Two ball screws pull the sliding carriage of a scissor lift, and this piece joins the carriage's two steel nut blocks into one beam. The blocks' facing sides are 200 mm apart, each 127 mm long in the direction of travel and 101.6 mm high. Measured from the lift's mid-plane, each screw pulls with 41 kN at 168 mm, while the lift's arms push back with the same force at 283 mm, so the carriage bends in the horizontal plane. It works indoors and is painted with the blocks; the lift needs one, 100 a year.

The bending moment is the same all along the piece: 41 kN × 115 mm = 4.7 kNm. A closed section suits it and also keeps the blocks from twisting against each other. I use a 101.6 × 82.55 × 9.525 mm hollow section in S355 with its deeper side along the travel, where the bending is. The stress is about 62 MPa with the rounded corners taken off.

The section is smaller than the blocks' faces, by 12.7 mm at front and rear and 9.5 mm above and below. That leaves a ledge for a fillet weld all round.

Making it is one saw cut at each end, 200 mm apart, and one drilled hole. The 6.5 mm hole vents the tube, which the welds would otherwise seal. It is in the middle of the underside, on the neutral axis.

The part in CadQuery (millimetres):

```python
"""Carriage tube. Its own z runs across the lift from the mid-plane, x lies along the travel, and -y (FRONT here) is the underside."""

import cadquery as cq

VENT = 6.5
TUBE_R = 1.5  # outside corners of hollow sections, in walls
NUT_BLOCK_X = 100
CARRIAGE_TUBE = (101.6, 82.55, 9.525)


def box_tube(w, h, wall, length, vent=False):
    """Rectangular hollow section along z, about its middle. One that is welded shut has a vent."""
    bore = (
        cq.Workplane("XY")
        .box(w - 2 * wall, h - 2 * wall, length)
        .edges("|Z")
        .fillet((TUBE_R - 1) * wall)
    )
    tube = cq.Workplane("XY").box(w, h, length).edges("|Z").fillet(TUBE_R * wall).cut(bore)
    if vent:
        drill = (
            cq.Workplane("XZ", origin=(0, -h / 2, 0))
            .circle(VENT / 2)
            .extrude(wall + 1, both=True)
        )
        tube = tube.cut(drill)
    return tube


result = box_tube(*CARRIAGE_TUBE, 2 * NUT_BLOCK_X, vent=True)
```
